Design the end cap for a pressure bottle that works at 1,000 m, 10.1 MPa outside. Some bottles hold air, others oil at 0.3 bar over the sea. All use the same cap; 96 a year.

The tube is 220 mm outside. Its end is bored to 190 mm for 25 mm, with a lead-in 4 mm long, and has four M6 threads on a 205 mm circle.

The cap carries:
- three M24 × 1.5 plugs with 56 mm sleeves, and one M12 × 1.5 fitting;
- an M8 earth screw outside;
- inside, a valve block on two M8 screws, 72 mm either side of centre and 12 mm up. Its body covers 110 × 50 mm round that height. In a bottle of air, one of these two threads takes the earth lead of a 600 V inverter instead.

Inner pressure never exceeds 0.7 bar over the sea.

Sea pressure presses the cap onto the tube, so the cap must be thick while its screws may be small. A 20 mm spigot under a 25 mm flange makes 45 mm of metal. As a plain supported disc it sees 1.24 × 10.06 × (95/45)² = 56 MPa. Even tripled at a port's edge, that stays below 6061-T6's 240 MPa. Inner pressure pulls each M6 screw by only 0.5 kN.

The cap is turned, because seal groove and spigot must be concentric. The groove is 184.4 mm in diameter and 4.8 mm wide, and squeezes a 3.5 mm O-ring by 20%.

Three ports on a 58 mm radius stand 100 mm apart, which clears the sleeves and misses the valve block by 4 mm. The small port lies 64 mm below centre. The M8 threads are blind, so they cannot leak. Hard anodising protects the sealing faces, but it also insulates, and the inverter is earthed through the cap. So the three M8 threads and a 20 mm spot round each are masked before anodising, which lets a 16 mm washer bear on bare metal all round. The outer spot lies in the sea, and is greased once the strap is on. The model below marks the masking beside these threads.

The model, in CadQuery:

```python
"""Bottle cap."""

import cadquery as cq

SIDES = (1, -1)  # either side of centre
PITCH = {3: 0.5, 4: 0.7, 5: 0.8, 6: 1, 8: 1.25, 10: 1.5, 12: 1.75, 16: 2, 20: 2.5, 24: 3, 30: 3.5}
CLEAR = {3: 3.4, 4: 4.5, 5: 5.5, 6: 6.6, 8: 9, 10: 11, 12: 13.5, 16: 17.5, 30: 33}

BOTTLE_PCD = 205
CAP_D = 236
CAP_T = 25
CAP_SPIGOT = 20
GLAND_W = 4.8
SEAL_BORE = 190
SEAL_ROOT = 184.4
BOTTLE_PORTS, BOTTLE_PORT = (58, 90, 360, 3), 24
CAP_BOLTS = [(s * 72, 12) for s in SIDES]
SMALL_PORT = (0, -64)  # for the relief valve in the outer cap, and for the bus in the inner one


def core_drill(m):
    return round(m - PITCH[m] + 0.001, 1)


def tapped(points, m, depth, z, up=1):
    """Blind threads, each with its core hole three pitches deeper."""
    start = cq.Workplane("XY", origin=(0, 0, z)).pushPoints(points)
    thread = start.circle(m / 2).extrude(up * depth)
    core = (
        cq.Workplane("XY", origin=(0, 0, z))
        .pushPoints(points)
        .circle(core_drill(m) / 2)
        .extrude(up * (depth + 3 * PITCH[m]))
    )
    return thread.union(core)


GLAND_Z = -CAP_SPIGOT / 2


def cap():
    """An end cap with its piston seal's groove; z = 0 bears on the tube."""
    r, root = SEAL_BORE / 2 - 0.1, SEAL_ROOT / 2
    return (
        cq.Workplane("XZ")
        .polyline([
            (0, -CAP_SPIGOT),
            (r - 1.5, -CAP_SPIGOT),
            (r, 3 - CAP_SPIGOT),
            (r, GLAND_Z - GLAND_W / 2),
            (root, GLAND_Z - GLAND_W / 2),
            (root, GLAND_Z + GLAND_W / 2),
            (r, GLAND_Z + GLAND_W / 2),
            (r, 0),
            (CAP_D / 2, 0),
            (CAP_D / 2, CAP_T - 3),
            (CAP_D / 2 - 3, CAP_T),
            (0, CAP_T),
        ])
        .close()
        .revolve(360, (0, 0, 0), (0, 1, 0))
        .faces(">Z")
        .workplane(origin=(0, 0, CAP_T))
        .polarArray(BOTTLE_PCD / 2, 45, 360, 4)
        .cboreHole(CLEAR[6], 11, 7)
    )


result = (
    cap()
    .faces(">Z")
    .workplane(origin=(0, 0, CAP_T))
    .polarArray(*BOTTLE_PORTS)
    .hole(BOTTLE_PORT)
    .faces(">Z")
    .workplane(origin=(0, 0, CAP_T))
    .pushPoints([SMALL_PORT])
    .hole(12)
    # The inverter is earthed through these M8 threads: mask all three, and a 20 mm spot round each, before hard anodising
    .cut(tapped([(0, 0)], 8, 14, CAP_T, up=-1))  # for an earth strap
    .cut(tapped(CAP_BOLTS, 8, 20, -CAP_SPIGOT))
)
```
